Case for a valve drive's spur gears, 10,000 a year. Datum: output axis, x forward, z up from the valve flange.

It stands in a tray at z 29, inside x 35.5 and y ±57.8, with clips on its rim at z 55 and M4 screws from below at (-69, ±50). A 2.5 mm plate shuts the underside. The hub's 32 mm bush and O-ring end at z 50.5. Axles: 6 mm at (-56.5, -15.1), 4 at (-90.3, -27.5), 3 at (-103.5, -2.7) and (-74.8, 22.2); a 5 mm pin slides at (-94.3, 18.8). Gears reach z 46.5 on the first axle, at most 51.5 on the others. A 66 mm wide module sits on top behind x -46.5, its motor's 8 mm pilot at (-63.9, 9.2). Round the hub an open stop plate, with 7.2 mm holes at (23, ±38), passes on 67 Nm; its 7 mm square nuts slide beneath at 34.5 mm radius, from 78° to 130.5° on either side of x. Three M3 screws hold that plate at 24 mm radius, at 60°, 180° and 300°. From below, four 2.9 mm screws hold the module at (-110, ±26) and (-54, ±26), and two M2.5 the motor, 8.5 mm from its axis at 40° and -140°. At the rear a bracket needs a slot 11 mm wide and in to x -131.5 at z 29, narrowing to 8.9 mm and x -132.5 at its top, z 49. Expect splashes.

The gears go in from below, so this is a box open underneath. I die cast it in aluminium A380 with walls of about 3 mm and draft, then machine the bores.

Axle holes are 0.02 mm under size for a press fit. The ceiling under the module is only 3 mm thick. A boss therefore reaches down to 0.4 mm above the gear on the 6 mm axle and gives that axle 8.1 mm of bore.

The stop plate lies in a well, located by two cast pegs, 7 mm across. A stop pushes the plate at about 35 mm radius, with 1.9 kN at 67 Nm. That push passes 79 mm from the far peg, and the pegs are 76 mm apart, so the near peg takes 2.0 kN along x. If it also took all 0.8 kN across, it would carry 2.2 kN, or 56 MPa in shear, against some 190 MPa for A380. The nuts run in channels 8.4 mm wide. Their diagonal is 9.9 mm, so they cannot spin.

The channels also drain the well, through a gutter on each side. Round the hub a collar stands 0.4 mm above the well's rim, so a flooded well spills outwards before water reaches the O-ring.

The part in build123d (millimetres):

```python
"""Gearbox housing."""

from functools import cache
from math import cos, radians, sin
from build123d import *

CUT = Mode.SUBTRACT
ON_AXIS = [(0, 0)]


def polar(r, angle, about=(0, 0)):
    return about[0] + r * cos(radians(angle)), about[1] + r * sin(radians(angle))


def paired(*points):
    """The points and their mirror images across the x axis."""
    return [*points, *((x, -y, *r) for x, y, *r in reversed(points))]


TRAY_Y = 61.5
WALL = 3
BOX_Z, DECK_Z, CEILING_Z = 29, 55, 52
BOX_X, BOX_Y = (-141, 35), 57.5
BOX = paired((BOX_X[1], BOX_Y, 4.5), (-126, BOX_Y, 4.5), (BOX_X[0], 31, 20))
CROWN = [(-142, 52.5, 53), (-58, DECK_Z, 59.5), (-33, DECK_Z, 60.5), (-32, DECK_Z, 56), (36, DECK_Z, 56)]  # x, edge, shoulder
WELL_X, WELL_Y = (-44.5, 31.5), 50
WELL = paired((WELL_X[1], 42, 3), (20, WELL_Y, 3), (-33.5, WELL_Y, 3), (WELL_X[0], 29, 3))
SLOT_X = -131.5
SLOT_W = 11
SLOT_Z = 49
PLATE_T = 2.5
SKIRT = 1.8
SCALE_T = 2
FLOOR_Z, SCALE_Z = BOX_Z + PLATE_T, CEILING_Z + SCALE_T
REAR_SCREWS, FRONT_SCREWS, TRAY_SCREWS = paired((-121.5, 50)), paired((27.5, 47.5)), paired((-69, 50))
PLATE_SCREWS, PLATE_SCREW_DEPTH = REAR_SCREWS + FRONT_SCREWS + TRAY_SCREWS, 15
PEGS = paired((23, 38))
PEG_D = 7
SCALE_HOLE = 39
SCALE_SCREWS = [polar(24, a) for a in (60, 180, 300)]
CLIPS = [(1.5, 62, 90), (1.5, -62, -90), (39, 47, 0), (39, -47, 0)]  # x, y, the way outward
JOURNAL_D = 30
BEARING_D = 32
HUB_SEAL_Z = (48.3, 50.5)
UPSTAND_Z = 55.4
STOP_FACE = 115
STOP_SPAN = 26
STOP_AT = 34.5
STOP_ANGLE = STOP_FACE + STOP_SPAN / 2
STOP_RANGE = (-50, 2.5)
CHANNEL_W = 8.4
CHANNEL_Z = 49
CHANNEL_WALL = 1.8
GUTTER_W = 4
PINION = 12
STAGES = [(1.5, 66, 0.1), (1, 60, 0.12), (0.7, 68, 0.15), (0.6, 66, 0.18), (0.6, 54, 0.2), (0.5, 56, 0.2)]
BEARINGS = [195, 200, 118, 67, 10, -50]  # the way from each wheel to its pinion
AXES = [(0, 0)]
for (module, count, _), way in zip(STAGES, BEARINGS):
    AXES.append(polar(module * (count + PINION) / 2, way, AXES[-1]))
RELEASE, MOTOR = AXES[4], AXES[6]
WHEEL_Z = [(32.6, 41), (41.5, 46.5), (32.5, 38.5), (48, 51.5), (44, 46.5), (49, 51.5)]
PINION_Z = [None, (31.6, 41.5), (38.5, 47.2), (31.6, 48), (46.5, 51.5), (41.2, 49), (48.5, 52.5)]
AXLE_D = [None, 6, 4, 3, 3, 3, 2.3]
AXLE_GRIP = 0.02
END_PLAY = 0.4
PILOT_D = 8
MOTOR_HOLE = 2.8
MOTOR_HOLES = [polar(8.5, BEARINGS[5] + a) for a in (90, -90)]
MOTOR_SCREWS = [(MOTOR[0] + x, MOTOR[1] + y) for x, y in MOTOR_HOLES]
MOD_Y = 33
MOD_SCREWS, MOD_HOLE = paired((-110, 26), (-54, 26)), 3.4
SOCKET_D = 5


def upward(faces):
    return Sketch([f if f.normal_at().Z > 0 else -f for f in faces])


def outline(corners, grow=0):
    """A polygon of (x, y) or (x, y, radius) corners."""
    with BuildSketch() as s:
        Polygon(*(c[:2] for c in corners), align=None)
        for x, y, *radius in corners:
            if radius:
                fillet(s.vertices().sort_by_distance((x, y, 0))[0], radius[0])
        if grow:
            offset(amount=grow)
    return upward(s.faces())


def rectangle(xs, ys, *radius):
    return outline([(xs[i], ys[j], *radius) for i, j in ((0, 0), (1, 0), (1, 1), (0, 1))])


def circles(places, d):
    with BuildSketch() as s:
        with Locations(*places):
            Circle(d / 2)
    return s.sketch


def prism(sketch, z0, z1, draft=0, mode=Mode.ADD, plane=Plane.XY):
    """Extrudes a sketch from z0 to z1, up or down, narrowing by the draft."""
    solids = [Solid.extrude(f, (0, 0, z1 - z0)) for f in sketch.faces()]
    if draft:
        solids = [s.draft([f for f in s.faces() if abs(f.normal_at().Z) < 0.5], Plane.XY if z1 > z0 else -Plane.XY, draft) for s in solids]
    return add([s.moved(plane.location * Pos(0, 0, z0)) for s in solids], mode=mode)


def turned(profile, mode=Mode.ADD, place=Location()):
    """Revolves (r, z) corners about z."""
    return add(Solid.revolve(outline(profile).face().moved(Rot(90, 0, 0)), 360, Axis.Z).moved(place), mode=mode)


def drilled(places, d, z0, z1):
    """Blind holes that end in the drill's point."""
    for x, y in places:
        turned([(0, z0), (d / 2, z0), (d / 2, z1), (0, z1 + 0.3 * d * (1 if z1 > z0 else -1))], CUT, Pos(x, y))


def crown(drop=0):
    """All under the gearbox's top, whose shoulders rise toward the module."""
    sections = [Plane.YZ.offset(x) * outline([(60, 0), *((y, z - drop) for y, z in ((60, edge), (WELL_Y, edge), (MOD_Y, high), (-MOD_Y, high), (-WELL_Y, edge), (-60, edge))), (-60, 0)])
                for x, edge, high in CROWN[:3]]
    with BuildPart() as p:
        loft(sections, ruled=True)
        prism(rectangle((CROWN[2][0], 40), (-60, 60)), 0, DECK_Z - drop)
    return p.part


def bracket_slot(mode=Mode.ADD):
    return prism(rectangle((BOX_X[0] - 5, SLOT_X), (-SLOT_W / 2, SLOT_W / 2), 1.5), BOX_Z, SLOT_Z, 3, mode)


def axle_top(k):
    return max(WHEEL_Z[k][1], PINION_Z[k][1]) + END_PLAY


def stop_track(side, width, beyond=0):
    """The arc along which an end stop is set, longer at both ends by some degrees."""
    low, high = STOP_ANGLE + STOP_RANGE[0] - beyond, STOP_ANGLE + STOP_RANGE[1] + beyond
    with BuildSketch() as s:
        SlotArc(Edge.make_three_point_arc(*(polar(STOP_AT, side * a) for a in (low, (low + high) / 2, high))), width)
    return upward(s.faces())


def channels(z0, z1, wall=0):
    """Cuts the nuts' channels, and from each a gutter that leaves the well under a clip."""
    x, half = CLIPS[0][0], GUTTER_W / 2 + wall
    for side in (1, -1):
        prism(stop_track(side, CHANNEL_W + 2 * wall, 3), z0, z1, 3, CUT)
        prism(rectangle((x - half, x + half), (side * STOP_AT, side * TRAY_Y)), z0 if wall else DECK_Z, z1, 3, CUT)


@cache
def housing_casting():
    top = DECK_Z + 7
    with BuildPart() as room:
        prism(outline(BOX, -WALL + 0.2), BOX_Z, top, 1.5)
        add(crown(2.4), mode=Mode.INTERSECT)
        prism(rectangle((BOX_X[0], 0), (-MOD_Y - WALL - 1, MOD_Y + WALL + 1)), top, CEILING_Z, 4, CUT)
        prism(outline(paired((40, 62), (-32, 62), (WELL_X[0] - 3.5, 30, 3))), top, CEILING_Z - 2.5, 4, CUT)
        prism(rectangle((BOX_X[0] - 5, SLOT_X + WALL + 0.3), (-SLOT_W / 2 - WALL - 0.3, SLOT_W / 2 + WALL + 0.3), 4), top, BOX_Z, 1.5, CUT)
        for x, y in REAR_SCREWS:
            prism(outline([(x + 4.6, y * 1.3), (x + 4.6, y * 0.91, 3.8), (x - 1.2, y * 0.91, 4.2), (x - 16, y * 1.08), (x - 16, y * 1.3)]), top, BOX_Z, 1.5, CUT)
        for x, y in TRAY_SCREWS:
            prism(rectangle((x - 4.6, x + 4.6), (y * 0.91, y * 1.3), 4.2), top, BOX_Z, 1.5, CUT)
        for x, y in FRONT_SCREWS:
            prism(rectangle((x - 4.6, x + 15), (y - 4.6, y + 4.6), 4.2), top, BOX_Z, 1.5, CUT)
        prism(circles(ON_AXIS, BEARING_D + 8), CEILING_Z, WHEEL_Z[0][1] + 1.3, 2, CUT)
        prism(circles(SCALE_SCREWS, 7.5) + [rectangle((0, 24), (-2, 2)).rotate(Axis.Z, a) for a in (60, 180, 300)], CEILING_Z, WHEEL_Z[0][1] + 3.5, 2, CUT)
        channels(CEILING_Z, CHANNEL_Z - CHANNEL_WALL, CHANNEL_WALL + 0.3)
        for k in (1, 2):
            prism(circles([AXES[k]], AXLE_D[k] + 5.5), CEILING_Z, axle_top(k), 3, CUT)
    with BuildPart() as p:
        prism(outline(BOX), BOX_Z, top, 1)
        add(crown(), mode=Mode.INTERSECT)
        add(room.part, mode=CUT)
        prism(outline(BOX, -SKIRT), BOX_Z, FLOOR_Z, 3, CUT)
        prism(outline(WELL, 0.5), top, CEILING_Z, 3, CUT)
        prism(rectangle((BOX_X[0] - 5, 0), (-MOD_Y - 0.4, MOD_Y + 0.4)), top, DECK_Z, 3, CUT)
        prism(circles(REAR_SCREWS, 10.5), DECK_Z, CEILING_Z + 0.6, 5, CUT)
        prism(circles(PEGS, PEG_D), CEILING_Z, SCALE_Z, 3)
        prism(circles(ON_AXIS, SCALE_HOLE - 1), CEILING_Z, UPSTAND_Z, 3)
        prism(circles(ON_AXIS, JOURNAL_D + 0.6), UPSTAND_Z, HUB_SEAL_Z[1], 3, CUT)
        channels(CEILING_Z, CHANNEL_Z)
        bracket_slot(CUT)
    return p.part


with BuildPart() as p:
    add(housing_casting())
    prism(circles(ON_AXIS, BEARING_D), FLOOR_Z, HUB_SEAL_Z[1], mode=CUT)
    for places, d in ((SCALE_SCREWS, 3), (MOD_SCREWS, MOD_HOLE), (MOTOR_SCREWS, MOTOR_HOLE), ([MOTOR], PILOT_D), ([RELEASE], SOCKET_D),
                      *(([AXES[k]], AXLE_D[k] - AXLE_GRIP) for k in (1, 2, 3, 5))):
        prism(circles(places, d), FLOOR_Z, DECK_Z, mode=CUT)
    drilled(PLATE_SCREWS, 4, FLOOR_Z, FLOOR_Z + PLATE_SCREW_DEPTH)

result = p.part
```
